A 400 W servo motor hangs from this part, which also holds the bearing that locates the shaft. Distances run from the machine's face toward the motor.
- Machine: 50 H7 bore, 3 mm engagement; four M5 screws on a 70 mm circle, on the diagonals, put in from the motor's side; 60 mm square flange
- Bearing: 35 × 11 mm, front face at 0.9 mm; 339 N radial, 138 N axial
- Bearing cover: 46.6 mm disc, underside at 0.43 mm, three M2 screws on a 42 mm circle; it clamps the bearing through a 30 × 34.8 mm shim, chosen from 0.4 to 0.7 mm thick
- The rotor, 28 mm across, enters through the bracket from the front
- Stator: a cross 60 mm across with 40 mm arms, starting at 11.2 mm; round seat 40 mm wide, 2.4 mm deep; heat-conducting silicone fills the 0.2 mm between stator and bracket
- Four steel tubes, 4.8 mm outside, end at 9.5 mm at (±25.5, ±15.5); M3 bolts through them, 1 kN each, reach 3.5 mm
- Carries most of 54 W from the stator to the machine
- 20,000 a year

The part needs heat flow, accurate seats and a complex outline at 20,000 a year, so I die-cast it in A380 and machine only the seats, faces and holes, with 0.5 mm of stock on the turned faces.

The flange is 5.5 mm thick. Behind it the body follows the stator's cross, which leaves the corners open for the M5 screws. The bearing sits against a shoulder 1.5 mm thick with a 30 mm hole: the 28 mm rotor passes, and 2.5 mm of shoulder remains all round.

Six pockets lighten the casting. They open forward under the cover and stop 3.5 mm short of the back, so the back stays whole behind them and takes heat from the stator. Three wider ribs between them hold the M2 threads.

A 39.96 mm spigot enters the stator's seat. Four recesses 1.5 mm deep take the tubes' ends, and the M3 bolts engage 6 mm of thread, twice their diameter. Two notches at the back edge let a lever part the seam.

The model, in CadQuery:

```python
"""Front bracket."""

import math
import cadquery as cq

FRAME = 60
ARM = 40  # width of each arm of the cross section
ARM_LEAN = 0.3  # the arms widen by this toward their roots
EDGE_R, HOLLOW_R = 2, 5
STATOR_AT = 11
LEAD_IN = 0.4
PRY_W, PRY_L, PRY_DEEP = 7, 0.7, 1.5  # notches for a lever at the seam with the stator
STOCK, DRAFT_OUT, DRAFT_IN, CAST_R = 0.5, 1.5, 3, 0.8  # die castings
SPIGOT_PLAY = 0.04
BOLT_PLACE = (25.5, 15.5)
BOLT_D = 3
BOLT_THREAD = 8.8
BOLTS = [(i * BOLT_PLACE[0], j * BOLT_PLACE[1]) for i, j in ((1, 1), (-1, 1), (-1, -1), (1, -1))]
TUBE_SEAT_D = 4.9
TUBE_SEAT = 1.5
FRONT_BEARING = (15, 35, 11, 21.4)
FRONT_BEARING_AT = 0.9
FRONT_SHOULDER_AT = FRONT_BEARING_AT + FRONT_BEARING[2]
FRONT_SHIM = (30, 34.8, 0.5)
FLANGE_T, FLANGE_R = 5.5, 5
MOUNT_PCD, MOUNT_HOLE, MOUNT_CHAMFER = 70, 5.5, 6.5
PILOT_D, PILOT_H, PILOT_BORE = 49.99, 3, 47
RECESS_AT = FRONT_BEARING_AT - FRONT_SHIM[2] + 0.03  # the shim is chosen, 0.4 to 0.7, to stand proud, so that the plate clamps the bearing
FRONT_SPIGOT_D, FRONT_SPIGOT_L, FRONT_HOLE = 40, 2.4, 30
FRONT_POCKET, FRONT_POCKET_AT, FRONT_POCKET_SPAN = (19.2, 22.1), 7.5, 48  # cored under the plate, so that the back is whole and takes the heat of the coils' ends
CORNER_CORE_D, BOLT_CORE_D, CORNER_CORE_AT = 3.4, 2.6, 4
PLATE_PCD = 42
PLATE_SCREW, PLATE_THREAD = (2, 5), 5
BREAK = 0.3


def polar(r, angle):
    return r * math.cos(math.radians(angle)), r * math.sin(math.radians(angle))


def slope(angle):
    return math.tan(math.radians(angle))


def cross_corners(inset=0):
    """The body's section, drawn in by inset: x, y and the radius of each corner."""
    half, arm = FRAME / 2 - inset, ARM / 2 - inset
    quarter = [(half, arm, EDGE_R - inset), (arm + ARM_LEAN, arm + ARM_LEAN, HOLLOW_R + inset), (arm, half, EDGE_R - inset)]
    return [(x * c - y * s, x * s + y * c, r) for c, s in ((1, 0), (0, 1), (-1, 0), (0, -1)) for x, y, r in quarter]


def rounded_outline(corners):
    points = [c[:2] for c in corners]
    outline = cq.Sketch().polygon([*points, points[0]])
    for x, y, r in corners:
        if r:
            outline = outline.reset().vertices(cq.selectors.NearestToPointSelector((x, y, 0))).fillet(r)
    return outline.reset()


def sector(radii, span, corner, at, inset=0):
    """A piece of a ring about the x axis, with rounded corners, drawn in by inset at height at."""
    inner, outer = radii
    half, r = span / 2, corner - inset

    def corner_points(middle_r, angles):
        lean = math.degrees(math.asin(corner / middle_r))
        x, y = polar(middle_r, lean - half)
        return [(x + dx, y + dy) for dx, dy in (polar(r, a - half) for a in angles(lean))]

    # each corner's points run from the straight side to the ring's arc
    outer_side, outer_mid, outer_end = corner_points(outer - corner, lambda lean: (-90, (lean - 90) / 2, lean))
    inner_side, inner_mid, inner_end = corner_points(inner + corner, lambda lean: (270, lean / 2 + 225, lean + 180))

    def across(point):
        return point[0], -point[1]

    return (
        cq.Workplane("XY", origin=(0, 0, at))
        .moveTo(*outer_side)
        .threePointArc(outer_mid, outer_end)
        .threePointArc((outer - inset, 0), across(outer_end))
        .threePointArc(across(outer_mid), across(outer_side))
        .lineTo(*across(inner_side))
        .threePointArc(across(inner_mid), across(inner_end))
        .threePointArc((inner + inset, 0), inner_end)
        .threePointArc(inner_mid, inner_side)
        .close()
        .val()
    )


def revolved(profile):
    """A half section, given as radius, z and any corner's radius, revolved about z."""
    outline = rounded_outline([(*corner, 0)[:3] for corner in profile])
    return cq.Workplane("XZ").placeSketch(outline).revolve(360, (0, 0, 0), (0, 1, 0))


def drafted(outline, start, end, angle):
    """An outline extruded along z from start to end, narrowing by the draft angle."""
    return cq.Workplane("XY", origin=(0, 0, start)).placeSketch(outline).extrude(end - start, taper=angle)


def boss(d, start, end, angle, root=0):
    """A drafted round; with a root radius it has a skirt that sinks into the face it stands on."""
    sunk = start - math.copysign(root / 4, end - start)
    foot = [(0, sunk), (d / 2 + 1.5 * root, sunk), (d / 2 + 1.5 * root, start)] if root else [(0, start)]
    return revolved([*foot, (d / 2, start, root), (d / 2 - abs(end - start) * slope(angle), end), (0, end)])


def tube_seat(face, way):
    """The seat of a tube in a bracket's face, with its lead-in."""
    r = TUBE_SEAT_D / 2
    return revolved([(0, face), (r + BREAK, face), (r, face + way * BREAK), (r, face + way * TUBE_SEAT), (0, face + way * TUBE_SEAT)])


def pry_notches(at, depth):
    return (
        cq.Workplane("XY", origin=(0, 0, at))
        .pushPoints([(0, FRAME / 2), (0, -FRAME / 2)])
        .rect(PRY_W, 2 * PRY_DEEP)
        .extrude(-depth)
        .edges("|Z")
        .fillet(PRY_DEEP - 0.5)
    )


FRONT_BOSS_END = STATOR_AT + FRONT_SPIGOT_L
FRONT_FACE = [(FRAME, 0), (PILOT_D / 2, 0), (PILOT_D / 2, LEAD_IN - PILOT_H), (PILOT_D / 2 - LEAD_IN, -PILOT_H), (PILOT_BORE / 2 + BREAK, -PILOT_H)]
FRONT_BORE = [(PILOT_BORE / 2, BREAK - PILOT_H), (PILOT_BORE / 2, RECESS_AT),
              (FRONT_BEARING[1] / 2 + LEAD_IN, RECESS_AT), (FRONT_BEARING[1] / 2, RECESS_AT + LEAD_IN), (FRONT_BEARING[1] / 2, FRONT_SHOULDER_AT),
              (FRONT_HOLE / 2, FRONT_SHOULDER_AT), (FRONT_HOLE / 2, FRONT_BOSS_END)]
FRONT_SPIGOT_R = (FRONT_SPIGOT_D - SPIGOT_PLAY) / 2
FRONT_BACK = [(FRONT_SPIGOT_R - LEAD_IN, FRONT_BOSS_END), (FRONT_SPIGOT_R, FRONT_BOSS_END - LEAD_IN), (FRONT_SPIGOT_R, STATOR_AT), (FRAME, STATOR_AT)]


def front_casting():
    """The front bracket as it leaves the die, which parts at the flange's face."""
    back, nose, end = STATOR_AT + STOCK, -PILOT_H - STOCK, FRONT_BOSS_END + STOCK
    bore, floor = FRONT_BEARING[1] / 2 - STOCK, FRONT_SHOULDER_AT - STOCK
    flange = cq.Sketch().rect(FRAME, FRAME).vertices().fillet(FLANGE_R).reset()
    casting = (
        drafted(flange, -STOCK, FLANGE_T, DRAFT_OUT)
        .union(drafted(rounded_outline(cross_corners()), -STOCK, back, DRAFT_OUT))
        .union(boss(PILOT_D + 2 * STOCK, -STOCK, nose, DRAFT_IN, CAST_R))
        .union(boss(FRONT_SPIGOT_D + 2 * STOCK, back, end, DRAFT_IN))
        .cut(revolved([(0, nose), (PILOT_BORE / 2 - BREAK, nose), (PILOT_BORE / 2 - STOCK, RECESS_AT - STOCK, CAST_R), (bore + 0.2, RECESS_AT - STOCK),
                       (bore - 0.4, floor, CAST_R), (FRONT_HOLE / 2 - STOCK, floor), (FRONT_HOLE / 2 - STOCK - 0.2, end), (0, end)]))
    )
    pocket_start = RECESS_AT - STOCK
    mouth = sector(FRONT_POCKET, FRONT_POCKET_SPAN, 1.3, pocket_start)
    bottom = sector(FRONT_POCKET, FRONT_POCKET_SPAN, 1.3, FRONT_POCKET_AT, (FRONT_POCKET_AT - pocket_start) * slope(DRAFT_IN))
    pocket = cq.Workplane(obj=cq.Solid.makeLoft([mouth, bottom], True)).faces(">Z").edges().fillet(0.6)
    for middle in (31, 89):  # a wide rib takes each plate screw
        for turn in (0, 120, 240):
            casting = casting.cut(pocket.rotate((0, 0, 0), (0, 0, 1), middle + turn))
    corner_core = boss(CORNER_CORE_D, back, CORNER_CORE_AT, DRAFT_IN)
    bolt_core = boss(BOLT_CORE_D, back, CORNER_CORE_AT, DRAFT_IN)
    for x, y in BOLTS:  # the corners that take no bolt are cored, and so are the holes for the bolts
        casting = casting.cut(corner_core.translate((y, x, 0))).cut(bolt_core.translate((x, y, 0)))
    return casting.cut(pry_notches(back, STOCK + PRY_L))


bracket = front_casting().intersect(revolved(FRONT_FACE + FRONT_BORE + FRONT_BACK))
bracket = (
    bracket.copyWorkplane(cq.Workplane("YX"))
    .polarArray(MOUNT_PCD / 2, 45, 360, 4)
    .cskHole(MOUNT_HOLE, MOUNT_CHAMFER, 90, depth=FLANGE_T + 1)
)
bracket = bracket.cut(
    cq.Workplane("XY", origin=(0, 0, RECESS_AT))
    .polarArray(PLATE_PCD / 2, 0, 360, 3)
    .circle(PLATE_SCREW[0] / 2)
    .extrude(PLATE_THREAD)
)
bracket = bracket.cut(
    cq.Workplane("XY", origin=(0, 0, STATOR_AT - BOLT_THREAD))
    .pushPoints(BOLTS)
    .circle(BOLT_D / 2)
    .extrude(BOLT_THREAD)
)
seat = tube_seat(STATOR_AT, -1)
for x, y in BOLTS:
    bracket = bracket.cut(seat.translate((x, y, 0)))

result = bracket
```
